A linear actuator that raises a mower deck is anchored at its rear eye between two identical supports on a frame rail. Design the support; a mower has two actuators, so 2,400 are needed a year.

Taking the actuator's pin axis as datum:

- the pin is 9.9 in diameter and runs across the mower;
- the eye is 12 wide and needs 0.5 of play on each side;
- the rail's flat steel top is 32 below the pin and 30 wide;
- the actuator's gearbox, wider than the eye, starts 16 ahead of the pin;
- the actuator pushes forwards with 1,000 N rated and 1,500 N peak, so the pair is pushed backwards;
- it tilts by about 4 degrees over its stroke.

The frame is steel, powder coated, and lives outdoors.

The thrust pushes each support backwards with 750 N at 32 above the rail, a tipping moment of 24 N m. The plate therefore spreads rearwards: its foot runs from 12 ahead of the pin to 64 behind it. At the foot, 4 × 76² / 6 = 3,850 mm³ brings the stress to about 6 MPa and gives a long weld. In front it stays at 12, which leaves 4 to the gearbox.

It is a flat 4 mm S235 plate, laser-cut and welded to the rail. Pin pressure is 750 / (10 × 4) = 19 MPa. The 12 radius round the reamed 10 hole leaves 7 of metal.

Welding pulls thin plates out of line, so each pair is reamed together on the finished frame. Holes cut at 10 would leave the reamer nothing to remove, and the 9.9 pin only 0.1 of play in holes out of line. The hole is therefore cut at 9.5, which leaves 0.25 all round for reaming to 10. The plate is flat and symmetrical through its thickness, so one part serves all four places.

CAD program (build123d, mm):

```python
"""Actuator lug. Origin: the pin."""

from math import acos, atan2, cos, degrees, hypot, radians, sin
from build123d import *

PLATE = 4
RAIL_TOP = 282
PIN_HOLE = 10
REAMING = 0.5  # on the diameter: each welded pair is reamed together to PIN_HOLE
ACTUATOR_FOOT = (126, 314)


def polar(r, angle):
    return (r * cos(radians(angle)), r * sin(radians(angle)))


def runs(circles):
    """For each circle (u, v, r), taken anticlockwise, the direction of the outward normal of the straight that leaves it."""
    return [degrees(atan2(b[1] - a[1], b[0] - a[0]) - acos((a[2] - b[2]) / hypot(b[0] - a[0], b[1] - a[1]))) for a, b in zip(circles, [*circles[1:], circles[0]])]


def loop(*circles):
    """The edges of a band drawn tight round circles (u, v, r), anticlockwise, from the first straight on."""
    normals, edges = runs(circles), []
    on = lambda c, angle: Vector(c[0], c[1]) + Vector(*polar(c[2], angle))
    for k, (circle, normal) in enumerate(zip(circles, normals)):
        after, next_normal = circles[(k + 1) % len(circles)], normals[(k + 1) % len(circles)]
        edges.append(Edge.make_line(on(circle, normal), on(after, normal)))
        edges.append(Edge.make_three_point_arc(on(after, normal), on(after, normal + (next_normal - normal) % 360 / 2), on(after, next_normal)))
    return edges


def hull(*circles):
    return Face(Wire(loop(*circles)))


foot, r = RAIL_TOP - ACTUATOR_FOOT[1], 12
with BuildPart() as lug:
    with BuildSketch(Plane.YZ):
        add(hull((0, 0, r), (-60, foot - r, r), (0, foot - r, r)))
        with Locations((0, foot)):
            Rectangle(200, 4 * r, align=(Align.CENTER, Align.MAX), mode=Mode.SUBTRACT)
        Circle((PIN_HOLE - REAMING) / 2, mode=Mode.SUBTRACT)
    extrude(amount=PLATE / 2, both=True)

result = lug.part
```
